- Cover over a motor's encoder, which also carries the encoder's socket. One per motor, 20,000 a year.
- Datum: its joint face and the shaft axis.
- Inside: an encoder 48 across reaching 38.5 high, its hub to 43.2, a plug and harness out to radius 33, and two spring feet out to radius 34.5 at 8.5 high.
- Shield below: a locating ring 71.4 outside, entering by 2.2. M4 threads on a 90 circle, at 45° and every 90° from the socket's direction. A flat gasket lies between.
- Socket, pointing straight out sideways with its centre 23.2 high: base 42 square, four M3 screws on a 32 square, tail 26 across with solder cups reaching 5 mm inside the mounting face.
- Room: 50.2 high, which keeps the motor to its length of 209, and the socket's mounting face within 65 of the axis.
- Coolant splash, IP65, knocks in transit.

It must be tight, take knocks and hold threads for the socket. Die-cast A380 does all three in one piece, and only the two gasket faces are milled.

The cup is 78 mm across and 50.2 high with a 3.1 mm wall. That leaves about 1 mm round the spring's feet and 3.5 mm or more over the hub. Its bore drops over the locating ring with 0.2 mm a side.

A round wall cannot seal a square socket, so a tower 44 mm wide grows out to a flat pad 54 mm from the axis. With 1° of draft it is still 42.4 mm wide at the top, enough for the base. The pad is 6 mm thick to give the M3 screws their thread. Those holes open inside, so the screws need sealing washers.

Four ears 7 mm thick take the M4 screws outside the gasket's sealed line. The socket's hole is cored by a slide. Ribs run up the sides and stand 2 to 10 mm out of the cup.

The model, in CadQuery:

```python
"""Encoder cover."""

import math
import cadquery as cq

FLANGE_T = 14
LENGTH = 209
CAST_R = 1.5
THREADS = {3: (0.5, 2.5, 3.4), 4: (0.7, 3.3, 4.5), 6: (1, 5, 6.6)}
HOUSING_L = 132
HOUSING_END = FLANGE_T + HOUSING_L
SHIELD_T = 12
SHIELD_END = HOUSING_END + SHIELD_T
GASKET_GAP = 0.8  # squeezed by a fifth, at 1.1 N m on M4 and 0.4 on M3
COVER_Z = SHIELD_END + GASKET_GAP
COVER_L = LENGTH - COVER_Z
COVER_D = 78
COVER_WALL = 3.1
COVER_DRAFT = (1, 1.4)  # outside, inside
COVER_EDGE = 4
TOWER_W = 44
TOWER_L = 44.6
PAD_X = 54
PAD_T = 6
EAR_CIRCLE = 90
EAR_ANGLES = (45, 135)
EAR_D = 11
EAR_T = 7
COVER_RIBS = (10, 15, 20, 25)  # to each side of the middle
COVER_RIB_T = 2.6
COVER_RIB_OUT = 39.5
COVER_RIB_L = 36
BEAD = (26, 33, 42)  # a rib on each side of the tower: distance from the middle, reach from the axis, length
SOCKET_CORNER = 3.5
SOCKET_SCREWS = 32
SOCKET_HOLE = 27
SIGNAL_Z = 182


def polar(radius, angle):
    return radius * math.cos(math.radians(angle)), radius * math.sin(math.radians(angle))


def lean(height, angle):
    return height * math.tan(math.radians(angle))


EAR_HOLES = [polar(way * EAR_CIRCLE / 2, angle) for way in (1, -1) for angle in EAR_ANGLES]
SOCKET_HOLES = [(a * SOCKET_SCREWS / 2, b * SOCKET_SCREWS / 2) for a, b in ((1, 1), (-1, 1), (-1, -1), (1, -1))]


def socket_plane(x, z):
    """A face on the socket side: its z points out of the motor, its y to the rear."""
    return cq.Plane(origin=(x, 0, z), xDir=(0, 1, 0), normal=(1, 0, 0))


def drum(r, length, draft, corner):
    """A round body on the motor axis, drafted to the rear and rounded at its rear edge."""
    return (
        cq.Workplane("XZ")
        .polyline([(0, 0), (r, 0), (r - lean(length, draft), length), (0, length)])
        .close()
        .revolve(360, (0, 0), (0, 1))
        .faces(">Z")
        .edges()
        .fillet(corner)
    )


def cover_shell(pad_x):
    """The cover without its holes, its tower reaching to pad_x."""
    outside, inside = COVER_DRAFT

    room_l = PAD_X - PAD_T
    tower_room = (
        cq.Sketch()
        .push([(room_l / 2, 0)])
        .rect(room_l, TOWER_W - 2 * COVER_WALL)
        .reset()
        .vertices()
        .fillet(2)
    )
    room = drum(COVER_D / 2 - COVER_WALL, COVER_L - COVER_WALL, inside, CAST_R).union(
        cq.Workplane("XY").placeSketch(tower_room).extrude(TOWER_L - COVER_WALL, taper=inside)
    )

    top = TOWER_W / 2 - lean(TOWER_L, outside)
    shell = (
        cq.Workplane("YZ")
        .polyline([(-TOWER_W / 2, 0), (TOWER_W / 2, 0), (top, TOWER_L), (-top, TOWER_L)])
        .close()
        .extrude(pad_x)
        .edges("|X and >Z")
        .fillet(SOCKET_CORNER)
        .union(drum(COVER_D / 2, COVER_L, outside, COVER_EDGE))
    )
    for angle in EAR_ANGLES:
        shell = shell.union(
            cq.Workplane("XY").slot2D(EAR_CIRCLE + EAR_D, EAR_D, angle).extrude(EAR_T, taper=2)
        )
    ribs = (
        cq.Workplane("XY")
        .pushPoints([(side * x, 0) for x in COVER_RIBS for side in (1, -1)])
        .rect(COVER_RIB_T, 2 * COVER_RIB_OUT)
        .extrude(COVER_RIB_L, taper=outside)
    )
    beads = (
        cq.Workplane("XY")
        .pushPoints([(BEAD[1] / 2, BEAD[0]), (BEAD[1] / 2, -BEAD[0])])
        .rect(BEAD[1], COVER_RIB_T + 0.4)
        .extrude(BEAD[2], taper=outside)
    )
    return shell.union(ribs).union(beads).cut(room)


socket = (
    cq.Workplane(socket_plane(PAD_X, SIGNAL_Z - COVER_Z))
    .circle(SOCKET_HOLE / 2)
    .pushPoints(SOCKET_HOLES)
    .circle(3 / 2)
    .extrude(-PAD_T - 3)
)
ear_holes = cq.Workplane("XY").pushPoints(EAR_HOLES).circle(THREADS[4][2] / 2).extrude(EAR_T)

result = cover_shell(PAD_X).cut(socket).cut(ear_holes)
```
